The aluminium body at the ankle of a prosthetic foot has a shallow recess in its flat front, and this part closes it, 1,000 a year. From the recess's upper edge, the recess is 35.4 mm long and 0.4 mm deep, 22.4 mm wide at the top and 17.9 mm at the bottom, with 2.2 mm corners. Over its last 2.3 mm the metal beside it curves forward into the body's foot, so that its lower wall is 1.3 mm high. A 3 mm vent of a bolt hole comes out on its centreline 33.4 mm down, at a slant that makes its mouth 3.1 mm long, and has to be hidden and kept free of dirt. The part carries no load, but it is the face the wearer sees, sweat and rain reach it, and a foot shell is pulled on over it.

Nothing loads this piece, so looks and price decide: black ABS, injection moulded in a polished pocket and bonded into the recess.

It follows the recess with 0.2 mm of play all round, which gives 35 mm of length and widths of 22 and 17.5 mm. At that length it still covers the whole vent near its lower end, but when centred it reaches only 0.2 mm past it. It is therefore bonded hard against the recess's lower edge, which makes that 0.4 mm, and adhesive fills the joint there.

It is 1.6 mm thick, so 1.2 mm stands proud. The front edge is rounded by the same 1.2 mm. On the flat front the round therefore starts level with the metal, and the shell slides over it without catching on a step. At the lower end the metal rises up to 0.9 mm higher, still below the cover's face, and the adhesive also fills the groove that this leaves along the round.

The back is flat for the adhesive and serves as the parting face; the sides have 1 degree of draft. The moulding is fed through the back, where the scar lies over the vent and is never seen.

The part in build123d (millimetres):

```python
"""Front cover, lying on its back. The origin is the middle of the cover's own upper edge, not the recess's, and -Y runs down the front."""

from math import acos, sin, tan
from build123d import *

COVER_L = 35
COVER_TOP_W = 22
COVER_FOOT_W = 17.5
COVER_R = 2
COVER_T = 1.6
COVER_EDGE = 1.2
DRAFT = 1


def both_sides(half):
    return half + [(-x, y, r) for x, y, r in reversed(half) if x]


def rounded(points):
    """For each corner (x, y, radius): the start, middle, end and centre of its arc."""
    arcs = []
    for k, (x, y, r) in enumerate(points):
        p = Vector(x, y)
        if not r:
            arcs.append((p, None, p, None))
            continue
        a, b = ((Vector(q[:2]) - p).normalized() for q in (points[k - 1], points[(k + 1) % len(points)]))
        half, inward = acos(a.dot(b)) / 2, (a + b).normalized()
        centre = p + inward * (r / sin(half))
        arcs.append((p + a * (r / tan(half)), centre - inward * r, p + b * (r / tan(half)), centre))
    return arcs


def path(points, close=False):
    """Lines and arcs through corners (x, y, radius)."""
    arcs, edges = rounded(points), []
    for (start, middle, end, _), following in zip(arcs, arcs[1:] + arcs[:close]):
        if middle is not None:
            edges.append(Edge.make_three_point_arc(start, middle, end))
        edges.append(Edge.make_line(end, following[0]))
    return edges


def outline(points, plane=Plane.XY):
    """The face inside corners (x, y, radius)."""
    area = sum(a[0] * b[1] - a[1] * b[0] for a, b in zip(points, points[1:] + points[:1]))
    return plane * Face(Wire(path(points if area > 0 else points[::-1], close=True)))


def cover_plan(grow=0):
    return both_sides([(COVER_TOP_W / 2 + grow, grow, COVER_R + grow), (COVER_FOOT_W / 2 + grow, -COVER_L - grow, COVER_R + grow)])


with BuildPart() as cover:
    extrude(outline(cover_plan()), COVER_T, taper=DRAFT)
    fillet(cover.edges().group_by(Axis.Z)[-1], COVER_EDGE)

result = cover.part
```
